Each end of a 110 V hotplate heater leaves through a live terminal, which passes down through an earthed steel tray. The part insulates one terminal from that tray.
- Datum: the tray's top face, z up, on the terminal's axis.
- Terminal: 3 mm across, from the mica sheet at z = 4 mm down to z = -1.7 mm. A lead 2 mm thick is crimped into it and leaves downwards.
- Tray: 1 mm thick, with an 8 mm hole.
- Between tray and mica, a felt pad and a metal plate leave a 12 mm hole round the terminal. The pad's spring force must go into the plate and not into this part.
- At least 3 mm along any surface from live metal to the tray.
- An earthed shield lies at z = -14.7 mm.
- The surroundings reach 250 °C or more.
- Two per product, 40,000 a year.

The terminal ends only 0.7 mm below the tray, inside an 8 mm hole, so air alone won't do. It needs a sleeve that insulates at over 250 °C. I make it of steatite, dry-pressed and fired, which suits a small round part at 40,000 a year.

The shank is 7.6 mm across, 0.2 mm clear all round in the tray's hole, with a 4 mm bore over the 3 mm terminal. It reaches 5 mm below the tray's top face. The way to the tray is 3.3 + 1.8 + 4 = 9 mm round its lower end and 3.2 + 3.6 = 6.8 mm over the collar, where 3 are asked.

A collar 10.4 mm across rests on the tray and keeps the bead from dropping through. It clears the 12 mm hole round it. At 3.6 mm high it stops 0.4 mm short of the mica, so the pad's force never reaches the ceramic.

The bore's ends are chamfered 0.4 mm to spare the lead.

The model, in OpenSCAD:

```openscad
// Lead bead.

$fn = 96;

PAN_TOP = 86;
PAN_T = 1.2;
MICA_T = 0.5;
PLATE_T = 1;
TRAY_T = 1;
PAD_T = 4;  // ceramic fibre felt, its thickness before it is squeezed: the spring that holds the heater to the pan with about 50 N
PAD_SQUEEZE = 1;
WIRE_D = 0.3;
CEILING = PAN_TOP - PAN_T;
CARD_Z = CEILING - 2 * MICA_T - WIRE_D;
MICA_Z = CARD_Z - WIRE_D - MICA_T;
PLATE_Z = MICA_Z - PLATE_T;
TRAY_TOP = PLATE_Z - PAD_T + PAD_SQUEEZE;
BEAD_HOLE = 8;
hole = BEAD_HOLE;
gap = MICA_Z - TRAY_TOP;
below = TRAY_T + 4;
above = -0.4;

bore = hole / 2 - 2;
neck = hole / 2 - 0.2;
flange = hole / 2 + 1.2;
top = gap + above;
edge = 0.4;  // chamfer at both mouths of the bore

module bush() {
    rotate_extrude()
        polygon([
            [bore + edge, -below],
            [neck, -below],
            [neck, 0],
            [flange, 0],
            [flange, top],
            [bore + edge, top],
            [bore, top - edge],
            [bore, -below + edge]
        ]);
}

bush();
```
